A small floor robot has a swivelling front caster, and this part is the upright pivot that joins the caster to the robot and lets it turn without end. Take the flat top of the caster's ABS body as datum. The body has a bore of 3.95 mm, 12 mm deep, widened slightly in its upper half. Above it, a fixed plastic sleeve runs from 1.6 to 16.8 mm, with a bore of 4.3 mm at both ends and 4.14 mm in the middle. The caster must not drop out when the robot is lifted. Coming off a sill, the robot may put its whole 52 N on the roller, 14 mm to the side of the pivot. Floors are damp. We need 300,000 a year.

The side load decides the diameter: 52 N × 14 mm = 730 N mm, which in a 4 mm pin gives 116 MPa. Mild steel carries that, and 4 mm also runs freely in the sleeve. The pin is headed from 4 mm wire, because its 7.6 mm collar takes only about 5.4 mm of wire to upset. Turning would cut most of a thicker bar away.

The collar, 1.5 mm thick, rests on the caster body and carries the sleeve's lower face. Below it, 11.8 mm of shank goes into the body and grips in the lower half of the bore, with a chamfered tip to start it. Above the sleeve a groove of 3.2 mm diameter and 0.65 mm width takes a standard 0.6 mm retaining clip. Collar and clip leave the sleeve 0.35 mm of end play, with the clip's own 0.05 mm in its groove. A 5 µm zinc coat protects against wet floors.

The part in build123d (millimetres):

```python
"""Caster stem. z = 0 is the floor; the flat top of the caster body lies at z = COLLAR, which is 25.2."""

from functools import cache
from build123d import *

CASTER_ROOF = 26.8
CASTER_TOP = 42
STEM_SEAT = 12


def spun(points):
    """A solid of revolution about z from its (radius, z) profile."""
    return Solid.revolve(Face(Wire.make_polygon([(r, 0, z) for r, z in points])), 360, Axis.Z)


def solids_of(things):
    return [s for t in things for s in solids_of(t)] if isinstance(things, (list, tuple)) else list(things.solids())


def put(*things):
    add(solids_of(things))


COLLAR, CLIP_GROOVE = CASTER_ROOF - 1.6, 3.2
STEM_END = COLLAR - STEM_SEAT + 0.2
STEM = [(0, STEM_END), (1.7, STEM_END), (2, STEM_END + 0.5), (2, COLLAR), (3.8, COLLAR), (3.8, COLLAR + 1.5), (2, COLLAR + 1.5), (2, CASTER_TOP + 0.2), (CLIP_GROOVE / 2, CASTER_TOP + 0.2),
        (CLIP_GROOVE / 2, CASTER_TOP + 0.85), (2, CASTER_TOP + 0.85), (2, CASTER_TOP + 2.1), (1.7, CASTER_TOP + 2.5), (0, CASTER_TOP + 2.5)]


@cache
def make_caster_stem():
    with BuildPart() as stem:
        put(spun(STEM))
    return stem.part


result = make_caster_stem()
```
